The left side cover closes the electronics bay of a small quadcopter against grass and knocks, while still letting the slipstream in. Volume is 400 a year.

Datum: the centre of the motor pattern at the deck plate's upper face; outboard / rearward / up, in mm.

- A rail inside holds the cover by two M2 screws along the body, 17 outboard. The front one is driven from ahead into a face at -17.9 rearward, 12.0 up; the rear one from behind into a face at 26.5, 14.6 up. The rail's flat side is at 13.8 outboard.
- The front screw's head is 3.5 across. Both screws pass through ears of the rail: the front head sits on a sleeve, 3 ahead of its face, and the rear head 2 behind its face.
- The top plate, 18 to 20 up, has its edge at 14.1 outboard (14.6 ahead of -18.1), with points out to 19.4 at 15.4 rearward and 19.5 at -12.1.
- The flight board reaches 16 outboard, 3 to 4.6 up.
- Propellers of 44.5 radius turn about 61.2 outboard, 57.5 ahead and behind.

It comes off often, for soldering.

This is a thin shell with vents and an undercut nose, needed 400 times a year, so I print it in PA12 powder. It is then tumbled and painted silver.

The wall is 1.3 mm, folded along a crease and a ridge that stiffen it. The inner edge follows the top plate's zigzag with a small gap, and the nose and tail are trimmed back from the propeller discs. The underside is open, apart from a lip and floor at the nose, so the cover slides off sideways over the board.

Two lugs, 6 mm square and 5 mm long, meet the screws. Each has a 3 mm hole for a melted-in brass insert, since the screws come out often. The lugs' flat heels lie beside the rail and stop the cover swinging.

The nose is an open intake, which admits air and also the front screw, through a 3.8 mm way. Three slanted vents and a small slot pierce the flank. A drooping fin, 1.9 mm thick, runs along it.

CAD program (FreeCAD, mm):

```python
"""Left fairing. The nose points to -y and outboard is -x; z = 0 lies 10.5 under the deck plate's upper face."""

import math

import FreeCAD as App
import Part
from FreeCAD import Vector

print_play = 0.3  # between a printed piece and what it fits over
button_d = 3.5
button_room = button_d + print_play
slider_l = 3
lead_in = 0.3
insert_d = 3
fairing_wall, fairing_x = 1.3, 14.6
fairing_rows = [(32.6, 31.2, (19.4, 29.8), (21.6, 26.2), (25.3, 23.4), (25.8, 18)),
                (24, 31.1, (20.1, 29.2), (21.9, 26.3), (26.3, 22.5), (26.8, 16.6)),
                (14, 30.9, (20.8, 28.7), (22.3, 26.3), (27.2, 21.3), (27.7, 15.3)),
                (3, 30.7, (21.3, 28.4), (22.8, 26.1), (27.6, 20.4), (28, 14.6)),
                (-9, 30.7, (21.3, 28.3), (22.8, 26), (27.2, 19.2), (27.5, 14.7)),
                (-19, 30.6, (20.6, 28.1), (22, 25.8), (25.7, 19.2), (25.8, 15.8)),
                (-27, 29.9, (19.8, 27.8), (21, 25.7), (23.4, 20.2), (23.2, 17.3)),
                (-35.2, 28.4, (18.8, 26.9), (19.6, 25.4), (20.7, 21.4), (19.9, 19))]
deck_hollow, flank_hollow, belly_drop = 0.08, 0.3, 1.2
fairing_edge = [(14.7, 22), (20.1, 15.4), (14.9, 10.1), (15.8, 7.6), (15.8, -8.3), (20.2, -12.1), (15.3, -18.1), (15.3, -25.8)]
tail_inner, tail_point, tail_outer, tail_scallops = (14.7, 32.1), (21.7, 31.8), (26.2, 22.2), (0.2, -0.5)
skirt_cut = [(12.2, 12), (23.8, 21.8), (34, 21.8), (34, 12)]
nose_plan = [(15.3, -33.9, 0.5), (19.2, -34.9, 2), (22, -32.4, 0)]
intake_plan, intake_z, intake_lean = [(15.7, -24.6), (20.4, -30.9), (20.4, -38), (13, -38), (13, -24.6)], (22, 30.5), (-0.5, -0.3, -1)
cheek_rake = [(-31.4, 28), (-36, 28), (-36, 18.5)]
lip_plan = [(14, -36, 0), (14, -32, 0), (18, -32.8, 1.5), (21, -29, 0), (25, -29, 0), (25, -36, 0)]
floor_plan, floor_step = [(14, -36, 0), (14, -26.5, 0), (20, -26.5, 3), (25, -22, 0), (25, -36, 0)], 0.6  # the intake's floor lies so far under its lip
lip_root, lip_slope = (19, -33, 20.5), (-12, -9, 0)
rim_back = [(15.3, 22.9), (21.2, 15.4), (16.4, 10.2), (17, 7.6), (17, -7.9), (21.3, -12), (16.3, -18.4), (16.3, -24.6)]
rim_z, rim_stud = (28.2, 31.3), (16.8, 9.8, 29.9)
rim_fade = [(-17, 31.4), (-25, 31.4), (-25, 29.2)]
fin_plan = [(26, 15.9, 0), (30, 13.8, 0.8), (34.2, -5.4, 3), (25, -18.6, 0)]
fin_root, fin_droop, fin_t = (27.7, 16.5), 28, 1.9
vent_first, vent_step, vent_count, vent_lean = (24.7, 13.7, 23.9), (0.25, -4.4, -0.05), 3, 41
vent = [(-2.7, 1.7, 0.3), (2.9, 0, 0.3), (2.9, -1.7, 0.3), (-2.7, 0, 0.3)]
gill_at, gill_size, gill_turn = (23.8, -16.6, 23.2), (3.2, 1.1), 78
fix_x = 17
front_fix_z, rear_fix_z = 22.5, 25.1
lug_front_y, lug_rear_y = -17.9, 26.5  # the outer faces of a fairing's lugs
lug_w = 6
lug_l = 5
lug_webs = [(0, -lug_w / 2, 2), (-1.5, 0, lug_w)]  # they join the lugs to the shell: corner (x, z) from the screw, and height

# The upright plane along the body: profiles on it are (y, z)
across = App.Placement(Vector(0, 0, 0), App.Rotation(Vector(1, 1, 1), 120))


def rounded_path(corners, close=False):
    """The edges through the corners, each rounded to its radius."""
    points = [Vector(corner[0], corner[1], 0) for corner in corners]
    bends = []
    for i, corner in enumerate(corners):
        point = points[i]
        radius = corner[2] if len(corner) > 2 else 0
        if radius == 0:
            bends.append([point])
            continue
        back = (points[i - 1] - point).normalize()
        ahead = (points[(i + 1) % len(points)] - point).normalize()
        half = back.getAngle(ahead) / 2
        middle = (back + ahead).normalize()
        reach = radius / math.tan(half)
        bends.append([point + back * reach, point + middle * (radius / math.sin(half) - radius), point + ahead * reach])
    edges = []
    for i, bend in enumerate(bends):
        if len(bend) == 3:
            edges.append(Part.Arc(*bend).toShape())
        if close or i < len(bends) - 1:
            edges.append(Part.LineSegment(bend[-1], bends[(i + 1) % len(bends)][0]).toShape())
    return edges


def outline(corners, plane=App.Placement()):
    """A face through the corners, each rounded to its radius."""
    face = Part.Face(Part.Wire(rounded_path(corners, close=True)))
    face.Placement = plane
    return face


def sagitta_arc(start, end, sagitta, normal):
    """An arc that bulges to the left of its chord, seen against the normal."""
    middle = (start + end) * 0.5 + normal.cross(end - start).normalize() * sagitta
    return Part.Arc(start, middle, end).toShape()


def slab(length, width, thickness, place):
    """A box with the middle of its upper face at the place."""
    box = Part.makeBox(length, width, thickness, Vector(-length / 2, -width / 2, -thickness))
    box.Placement = place
    return box


def fairing_body(inset):
    """The fairing's skin, or a surface so far under it, filled in toward the body."""
    past = 2 * inset
    to_nose = Vector(0, -1, 0)
    sections = []
    for y, edge_z, *folds in fairing_rows:
        skin = [Vector(x, y, z) for x, z in [(fairing_x - 1 - past, edge_z + 0.2 + 0.3 * past), *folds]]
        inward = [Vector(b.z - a.z, 0, a.x - b.x).normalize() for a, b in zip(skin, skin[1:])]
        mitres = [(a + b) * (1 / (1 + a.dot(b))) for a, b in zip(inward[:1] + inward, inward + inward[-1:])]
        edge, crease, ridge, shoulder, hem = [point + mitre * inset for point, mitre in zip(skin, mitres)]
        hem = hem - Vector(0, 0, past)
        belly = Vector(edge.x, y, hem.z - belly_drop)
        sections.append(Part.Wire([
            sagitta_arc(edge, crease, -deck_hollow, to_nose),
            Part.LineSegment(crease, ridge).toShape(),
            sagitta_arc(ridge, shoulder, -flank_hollow, to_nose),
            Part.LineSegment(shoulder, hem).toShape(),
            Part.LineSegment(hem, belly).toShape(),
            Part.LineSegment(belly, edge).toShape(),
        ]))
    return Part.makeLoft(sections, True, False, False, 8)


def make_right_fairing():
    up, outboard, to_nose = Vector(0, 0, 1), Vector(1, 0, 0), Vector(0, -1, 0)
    fairing = fairing_body(0)

    # Raised rim along the top plate's zigzag, which fades toward the nose
    rim_plan = [(fairing_x - 0.5, fairing_edge[0][1]), *rim_back, (fairing_x - 0.5, rim_back[-1][1])]
    rim = outline(rim_plan, App.Placement(Vector(0, 0, rim_z[0]), App.Rotation())).extrude(up * (rim_z[1] - rim_z[0]))
    rim = rim.cut(outline(rim_fade, across).extrude(outboard * 40))
    fairing = fairing.fuse(rim)
    fairing = fairing.fuse(Part.makeSphere(1.7, Vector(*rim_stud)))
    fairing = fairing.cut(outline(skirt_cut, across).extrude(outboard * 40))

    # Drooping fin
    fin_place = App.Placement(Vector(fin_root[0], 0, fin_root[1]), App.Rotation(Vector(0, 1, 0), fin_droop))
    fin = outline(fin_plan).extrude(up * 30).common(slab(30, 60, fin_t, fin_place))
    fairing = fairing.fuse(fin)

    # Hollow, and open below but for the intake's lip and floor
    hollow = fairing_body(fairing_wall)
    lip_turn = App.Rotation(Vector(1, 0, 0), lip_slope[0]) * App.Rotation(Vector(0, 1, 0), lip_slope[1])
    lip_place = App.Placement(Vector(*lip_root), lip_turn)
    for plan, sunk in ((lip_plan, 0), (floor_plan, floor_step)):
        place = lip_place * App.Placement(Vector(0, 0, -sunk), App.Rotation())
        hollow = hollow.cut(outline(plan).extrude(up * intake_z[1]).common(slab(30, 30, 10, place)))
    fairing = fairing.cut(hollow)

    # Plan, with the zigzag, the nose and the tail's scallops
    corners = [tail_inner, *fairing_edge[:-1], *nose_plan, (40, nose_plan[-1][1]), (40, tail_outer[1]), tail_outer]
    edges = rounded_path(corners)
    edges.append(sagitta_arc(Vector(*tail_point), Vector(*tail_outer), tail_scallops[1], up))
    edges.append(sagitta_arc(Vector(*tail_inner), Vector(*tail_point), tail_scallops[0], up))
    fairing = fairing.common(Part.Face(Part.Wire(edges)).extrude(up * 40))
    lean = Vector(*intake_lean) * (intake_z[1] - intake_z[0])
    fairing = fairing.cut(outline(intake_plan, App.Placement(Vector(0, 0, intake_z[1]), App.Rotation())).extrude(lean))
    fairing = fairing.cut(outline(cheek_rake, across).extrude(outboard * 40))

    # Two lugs, each with a hole for a brass insert: the front one on a shelf, the rear one under the cover's top face
    seats = [(lug_front_y + lug_l, front_fix_z), (lug_rear_y, rear_fix_z)]
    lug_room = fairing_body(fairing_wall / 2)
    for (y, z), (web_x, web_z, web_h) in zip(seats, lug_webs):
        inner_x = fix_x - lug_w / 2
        lug = Part.makeBox(lug_w, lug_l, lug_w, Vector(inner_x, y - lug_l, z - lug_w / 2))
        lug = lug.makeChamfer(lead_in, [e for e in lug.Edges if abs(e.CenterOfMass.x - inner_x) < 0.001 and e.BoundBox.ZLength > lug_w / 2])
        web = Part.makeBox(2 * lug_w, lug_l, web_h, Vector(fix_x + web_x, y - lug_l, z + web_z))
        fairing = fairing.fuse(lug.fuse(web).removeSplitter().common(lug_room))
    for y, z in seats:
        fairing = fairing.cut(Part.makeCylinder(insert_d / 2, lug_l, Vector(fix_x, y, z), to_nose))
    # the front screw goes in through the intake
    fairing = fairing.cut(Part.makeCylinder(button_room / 2, 20, Vector(fix_x, lug_front_y - slider_l, front_fix_z), to_nose))

    # Three slanted vents and the gill
    flank = App.Placement(Vector(*vent_first), App.Rotation(Vector(0, 1, 0), 90 - vent_lean))
    depth = flank.Rotation.multVec(Vector(0, 0, 2))
    for k in range(vent_count):
        fairing = fairing.cut(outline(vent, flank).translated(Vector(*vent_step) * k - depth).extrude(depth * 2))
    r = gill_size[1] / 2
    c = gill_size[0] / 2 - r
    gill = Part.Face(Part.Wire([
        Part.LineSegment(Vector(-c, r, 0), Vector(c, r, 0)).toShape(),
        Part.Arc(Vector(c, r, 0), Vector(c + r, 0, 0), Vector(c, -r, 0)).toShape(),
        Part.LineSegment(Vector(c, -r, 0), Vector(-c, -r, 0)).toShape(),
        Part.Arc(Vector(-c, -r, 0), Vector(-c - r, 0, 0), Vector(-c, r, 0)).toShape(),
    ]))
    gill.Placement = App.Placement(Vector(*gill_at), flank.Rotation * App.Rotation(Vector(0, 0, 1), gill_turn))
    fairing = fairing.cut(gill.translated(depth * -1).extrude(depth * 2))
    return fairing.removeSplitter()


result = make_right_fairing().mirror(Vector(0, 0, 0), Vector(1, 0, 0))
Part.show(result)
```
